On a toy's remote, two thumb keys beside each stick trim the aircraft: one end of a key for more, the other for less. Never both at once. Datum: the stick's axis, in the face; x toward the key's middle, z to the user.

- Window in the face: part of a ring of 22.3 mm mean radius, 4.1 mm wide, spanning 46°.
- Behind it, two fork plates with 1.9 mm slots, open to the back, for a pivot along x at z -3.2. The plates stand 4.3 mm apart inside and 7.1 mm outside.
- Two push switches at 22.3 mm radius, 15° to either side. Their buttons are 3 mm across with tops at z -9.9, and click at 2 N after 0.5 mm.
- Circuit board: face at z -15, bare for about 5 mm between the switches.
- The thumb must find the key, its ends and its middle without looking.
- 400,000 a year.

The awkward case is a thumb that presses near the middle and sinks both switches. A leg under the middle prevents that. It hangs 0.2 mm above the board, so the key can drop only 0.2 mm before it stands on the leg. That is less than the 0.5 mm a switch needs, and from there only one end can go down.

- The key is a ring piece 3.7 mm wide over 44°, with 0.2 mm of play at each long side. It rises 1.6 mm above the face.
- Trunnions of 1.76 mm lie loosely in the open slots, so the key drops in from behind. The switches then keep it there.
- Two plungers reach down to the buttons. They are 5.8 mm from the pivot, so a click takes 0.5/5.8 rad, or 5°.
- A pip marks each end and a groove the middle.

ABS, moulded and parted through the trunnions, makes all this in one piece. The underside is hollowed between the plungers against sink marks. The ends stay solid, 3.7 mm thick, and may still sink a little.

CAD program (FreeCAD, mm):

```python
"""Trim rocker."""

import math
import FreeCAD as App
import Part
from FreeCAD import Vector

DRAFT = 1.0
PLAY = 0.2  # round moulded pieces that move or drop in
GROOVE = 0.5
ROCKER_R = 22.3
ROCKER_W = 3.7
ROCKER_ARC = 44
ROCKER_RISE = 1.6
PLUNGER_ARC, TRUNNION_D, TRUNNION_Z = 15, 1.8, -3.2
FULCRUM = (2.8, 1.0)  # the leg that a pressed rocker stands on
PCB_Z = -15.0
TACT_TOP = 5.1


def polar(r, angle):
    return r * math.cos(math.radians(angle)), r * math.sin(math.radians(angle))


def cone(d0, d1, z0, z1, at=(0, 0)):
    """A drafted post or pin, d0 across at z0 and d1 at z1."""
    return Part.makeCone(d0 / 2, d1 / 2, z1 - z0, Vector(*at, z0))


def rib(length, width, tip, root, at=(0, 0), draft=DRAFT):
    """A rectangular rib, length x width at the height of its tip, that widens toward its root."""
    grow = 2 * abs(root - tip) * math.tan(math.radians(draft))
    corners = [[Vector(at[0] + sx * (length + more) / 2, at[1] + sy * (width + more) / 2, z) for sx, sy in ((1, 1), (-1, 1), (-1, -1), (1, -1))] for z, more in ((tip, 0), (root, grow))]
    sides = [[corners[0][k - 1], corners[0][k], corners[1][k], corners[1][k - 1]] for k in range(4)]
    faces = [Part.Face(Part.makePolygon(p + p[:1])) for p in (*corners, *sides)]
    return Part.makeSolid(Part.makeShell(faces))


def plunger(r0, r1, z0, z1, radius, at):
    """A drafted round plunger, r0 at its tip z0 and r1 at z1, with a rounded tip."""
    side = Vector(r1 - r0, 0, z1 - z0).normalize()
    corner = Vector(r0, 0, z0)
    reach = radius / math.tan(side.getAngle(Vector(-1, 0, 0)) / 2)
    start, end = corner - Vector(reach, 0, 0), corner + side * reach
    centre = start + Vector(0, 0, radius)
    middle = centre + (corner - centre).normalize() * radius
    foot, top, rim = Vector(0, 0, z0), Vector(0, 0, z1), Vector(r1, 0, z1)
    profile = Part.Wire([
        Part.LineSegment(foot, start).toShape(),
        Part.Arc(start, middle, end).toShape(),
        Part.LineSegment(end, rim).toShape(),
        Part.LineSegment(rim, top).toShape(),
        Part.LineSegment(top, foot).toShape(),
    ])
    solid = Part.Face(profile).revolve(Vector(0, 0, 0), Vector(0, 0, 1), 360)
    return solid.translated(Vector(*at, 0))


def both(size):
    return -size / 2, size / 2


def sector(r, width, arc, z, inset=0):
    """A rocker's outline: a piece of a ring about the origin, centred on +x."""
    radius = min(1.0, width / 3)

    def corner(side, s):
        """Three points of a rounded corner, from the ring's arc to its straight end."""
        reach = r + side * (width / 2 - radius)
        turn = arc / 2 - math.degrees(math.asin(radius / reach))
        x, y = polar(reach, turn)
        first, last = turn if side > 0 else turn + 180, arc / 2 + 90
        points = []
        for angle in (first, (first + last) / 2, last):
            dx, dy = polar(radius - inset, angle)
            points.append(Vector(x + dx, s * (y + dy), z))
        return points

    a, b, c, d = corner(1, 1), corner(-1, 1), corner(-1, -1), corner(1, -1)
    edges = [
        Part.Arc(d[0], Vector(r + width / 2 - inset, 0, z), a[0]),
        Part.Arc(a[0], a[1], a[2]),
        Part.LineSegment(a[2], b[2]),
        Part.Arc(b[2], b[1], b[0]),
        Part.Arc(b[0], Vector(r - width / 2 + inset, 0, z), c[0]),
        Part.Arc(c[0], c[1], c[2]),
        Part.LineSegment(c[2], d[2]),
        Part.Arc(d[2], d[1], d[0]),
    ]
    return Part.Wire([e.toShape() for e in edges])


def drafted_sector(r, width, arc, z0, z1):
    """A sector that narrows from z0 up to z1."""
    inset = (z1 - z0) * math.tan(math.radians(DRAFT))
    return Part.makeLoft([sector(r, width, arc, z0), sector(r, width, arc, z1, inset)], True, True)


def make_trim_rocker():
    """Origin on its stick's axis, in the face."""
    under, switch = TRUNNION_Z - TRUNNION_D / 2, PCB_Z + TACT_TOP
    rocker = drafted_sector(ROCKER_R, ROCKER_W, ROCKER_ARC, TRUNNION_Z, ROCKER_RISE)
    rocker = rocker.makeFillet(0.5, [e for e in rocker.Edges if e.BoundBox.ZMin > ROCKER_RISE - 0.01])
    waist = Part.Face(sector(ROCKER_R, ROCKER_W, ROCKER_ARC, TRUNNION_Z))
    rocker = rocker.fuse(waist.extrude(Vector(0, 0, under - TRUNNION_Z)))
    for angle in both(ROCKER_ARC - 10):  # a pip marks each end
        rocker = rocker.fuse(cone(1.6, 1.1, ROCKER_RISE, ROCKER_RISE + 0.25, polar(ROCKER_R, angle)))
    rocker = rocker.cut(Part.makeBox(2 * ROCKER_R, GROOVE, 0.25, Vector(0, -GROOVE / 2, ROCKER_RISE - 0.25)))  # and a groove its middle
    # trunnions and plungers
    length = ROCKER_W + 3.6
    rocker = rocker.fuse(Part.makeCylinder(TRUNNION_D / 2 - 0.02, length, Vector(ROCKER_R - length / 2, 0, TRUNNION_Z), Vector(1, 0, 0)))
    for s in (1, -1):
        rocker = rocker.fuse(plunger(1.2, 1.35, switch, under, 0.7, polar(ROCKER_R, s * PLUNGER_ARC)))
    rocker = rocker.cut(drafted_sector(ROCKER_R, 1.4, 2 * PLUNGER_ARC - 9, under, ROCKER_RISE - 1.4))
    rocker = rocker.fuse(rib(*FULCRUM, PCB_Z + PLAY, ROCKER_RISE - 1, (ROCKER_R - 0.2, 0), draft=0.6))  # lands on the board before a switch clicks, so only one end can go down
    return rocker.removeSplitter()


result = make_trim_rocker()
Part.show(result)
```
